This is the antenna rod of a children's rover: decoration, but children will push it. Datum: the upper face of the 3 mm deck on which it stands.

From the datum up, it screws through an M2.5 threaded insert 3 mm long, then passes a 2.7 mm bore that ends at 8 mm. Below the deck come a 0.5 mm washer and an M2.5 lock nut 2.75 mm high, which must be fully engaged. The tip should stand between 35 and 40 mm above the deck. A finger pushes it sideways there with 10 N, and the rod must spring back straight. Children lean over the rover, so the tip must be blunt. It goes in from above. We need 120 a year, for indoor use, and it should stay bright.

Springing back decides the material. With the tip 37 mm up, the thread at the top of the insert sees 10 x 34 = 340 N·mm. On its core of about 1.95 mm that is some 470 MPa. Soft stainless yields near 210 and would stay bent; hard-drawn 301 wire stands well over twice the load, and it needs no plating.

Wire of 2.2 mm has the pitch diameter of M2.5, so the thread is rolled up from it and no metal is cut away. The thread is 13 mm long: 7 mm below the deck's face, which leaves 0.75 mm beyond the nut, and 6 mm above it, past the insert.

To blunt the tip, the upper end is headed to 4 mm across and 1.8 mm high, with 0.5 mm rounded edges. The rod is 44 mm long in all.

The model, in FreeCAD:

```python
"""Rod, upright; z = 0 is its lower end, 7 mm below the deck's upper face."""

import FreeCAD as App
import Part
from FreeCAD import Vector

ROD_D = 2.2
ROD_L, ROD_HEAD = 44, (4, 1.8)  # a blunt head guards its tip
ROD_THREAD = 13
ROD_MAJOR = 2.5

head = Part.makeCylinder(ROD_HEAD[0] / 2, ROD_HEAD[1], Vector(0, 0, ROD_L - ROD_HEAD[1]))
head = head.makeFillet(0.5, [e for e in head.Edges if isinstance(e.Curve, Part.Circle)])
shank = Part.makeCylinder(ROD_D / 2, ROD_L)
thread = Part.makeCylinder(ROD_MAJOR / 2, ROD_THREAD)
rod = head.multiFuse([shank, thread]).removeSplitter()

result = rod
Part.show(result)
```
